Between two end shields, 82 mm apart, this part holds a servo motor's stator and leads its heat away. The stator is 74.09 mm across and 52.5 mm long, goes in from the rear, and must stop with its front face 66.5 mm from the rear end; it reacts 7.2 Nm and has a notch for a 3 mm pin 18 mm from that end, on one side. The shields enter with lips of 73.97 mm at the rear and 72.97 mm in front, both 4.6 mm long, each with an O-ring of 1.5 mm cord that seals on the bore. Each is held by four M4 screws and clocked by a 4 mm dowel, on an 85 mm circle, 31.5° to either side of the flats' normals. Seen from the front and counted anticlockwise from the stator's pin, the front screws lie at 31.5°, 121.5°, 211.5° and 301.5° and their dowel at 58.5°; the rear screws lie at 31.5°, 148.5°, 211.5° and 328.5° and their dowel at 238.5°. The body must stay inside an 80 mm square, and M6 heads 10 mm across must pass at its corners on a 90 mm circle. It can reach 120 °C. The yearly need is 8,000.

The section is the same over the whole length, so it is extruded in 6061-T6 and sawn. An extrusion has no draft to bore away, and its die forms the corner recesses and eight 3 mm screw ports at no extra cost.

The bore is 74 mm from the rear and steps down to 73 mm at 66.5 mm. The stator stops on that step, and each shield lip finds its own register. The 0.09 mm shrink fit holds the stator and carries its heat; it fades near 125 °C, so a pin reamed through the 3 mm wall backs it up.

Four ports at each end are drilled true and tapped M4, 11 mm deep, and one is reamed for the dowel.

The 14 mm recesses clear the M6 heads by at least 0.8 mm. Their R5 roots leave 1.8 mm of wall round the bore, where the shrink stress has to be tested cold.

The part in CadQuery (millimetres):

```python
"""Stator housing. Z = 0 is its rear end, and Z points to the front.

STACK_Z and STATOR_PIN_Z are counted from the motor's mounting face, which lies FLANGE_T ahead of the housing's front end.
"""

import math
import cadquery as cq

FRAME = 80
FLANGE_T = 8
HOUSING_L = 82
LOBE = 26  # half the width of a flat, up to the corner recess
RECESS_R, EDGE_R = 5, 1.5
LEAD_IN = 0.5
PORT_PCD, PORT_ANGLE, PORT_D = 85, 31.5, 3  # eight screw ports run the housing's length
BODY_THREAD_L = 11
BODY_DRILL_D = 3.3
BODY_DRILL_L = 12.5
DOWEL_D = 4
DOWEL_L = 8
DOWEL_OUT = 3
DOWEL_PILOT_D = 3.8
FRONT_BORE = 73
STATOR_BORE = 74
STACK_Z = -23.5  # the stator's front face
STATOR_PIN_D = 3
STATOR_PIN_L = 4
STATOR_PIN_Z = -72


def polar(radius, angle):
    return radius * math.cos(math.radians(angle)), radius * math.sin(math.radians(angle))


def turned(corners, angle):
    """Corners (x, y) turned about the axis."""
    c, s = polar(1, angle)
    return [(x * c - y * s, x * s + y * c) for x, y in corners]


def around(corners, count):
    """The corners of one sector, repeated all round."""
    return [corner for k in range(count) for corner in turned(corners, 360 * k / count)]


def both_sides(corners):
    """Corners above the X axis, led in by their mirror image."""
    return [(x, -y) for x, y in reversed(corners)] + list(corners)


HOUSING_Z = -FLANGE_T - HOUSING_L
PORTS = around(both_sides([polar(PORT_PCD / 2, PORT_ANGLE)]), 4)
FRONT_SCREWS = around([polar(PORT_PCD / 2, PORT_ANGLE)], 4)
REAR_SCREWS = around(both_sides([polar(PORT_PCD / 2, PORT_ANGLE)]), 2)
FRONT_DOWEL, REAR_DOWEL = polar(PORT_PCD / 2, 90 - PORT_ANGLE), polar(PORT_PCD / 2, 270 - PORT_ANGLE)
HOUSING_OUTLINE = around([(FRAME / 2, LOBE), (LOBE, LOBE), (LOBE, FRAME / 2)], 4)


def discs(places, diameter, z=0):
    """Circles at height z."""
    return cq.Workplane("XY", origin=(0, 0, z)).pushPoints(places).circle(diameter / 2)


def from_axis(edge):
    """The distance of an upright edge from the Z axis."""
    return math.hypot(edge.Center().x, edge.Center().y)


STATOR_SHOULDER = STACK_Z - HOUSING_Z
HOUSING_BORE = [(STATOR_BORE / 2 + LEAD_IN, 0), (STATOR_BORE / 2, 2 * LEAD_IN), (STATOR_BORE / 2, STATOR_SHOULDER), (FRONT_BORE / 2, STATOR_SHOULDER),
                (FRONT_BORE / 2, HOUSING_L - 2 * LEAD_IN), (FRONT_BORE / 2 + LEAD_IN, HOUSING_L)]

housing = (
    cq.Workplane("XY")
    .polyline(HOUSING_OUTLINE)
    .close()
    .extrude(HOUSING_L)
    .edges("|Z")
    .filter(lambda e: from_axis(e) > FRAME / 2)
    .fillet(EDGE_R)
    .edges("|Z")
    .filter(lambda e: from_axis(e) < FRAME / 2)
    .fillet(RECESS_R)
)

# The stator stops on the step in the bore
bore = (
    cq.Workplane("XZ")
    .polyline([(0, 0), *HOUSING_BORE, (0, HOUSING_L)])
    .close()
    .revolve(360, (0, 0), (0, 1))
)
housing = housing.cut(bore).cut(discs(PORTS, PORT_D).extrude(HOUSING_L))

# Each end has four ports drilled true and tapped M4 and one reamed for the dowel
for z, way, screws, dowel in ((0, 1, REAR_SCREWS, REAR_DOWEL), (HOUSING_L, -1, FRONT_SCREWS, FRONT_DOWEL)):
    housing = (
        housing
        .cut(discs(screws, BODY_DRILL_D, z).extrude(way * BODY_DRILL_L))
        .cut(discs(screws, 4, z).extrude(way * BODY_THREAD_L))
        .cut(discs([dowel], DOWEL_D, z).extrude(way * (DOWEL_L - DOWEL_OUT)))
        .cut(discs([dowel], DOWEL_PILOT_D, z).extrude(way * (DOWEL_L - DOWEL_OUT + 1)))
    )

# The stator's pin is reamed through the wall
housing = housing.cut(
    cq.Workplane("YZ", origin=(FRAME / 2, 0, STATOR_PIN_Z - HOUSING_Z))
    .circle(STATOR_PIN_D / 2)
    .extrude(-STATOR_PIN_L)
)

result = housing
```
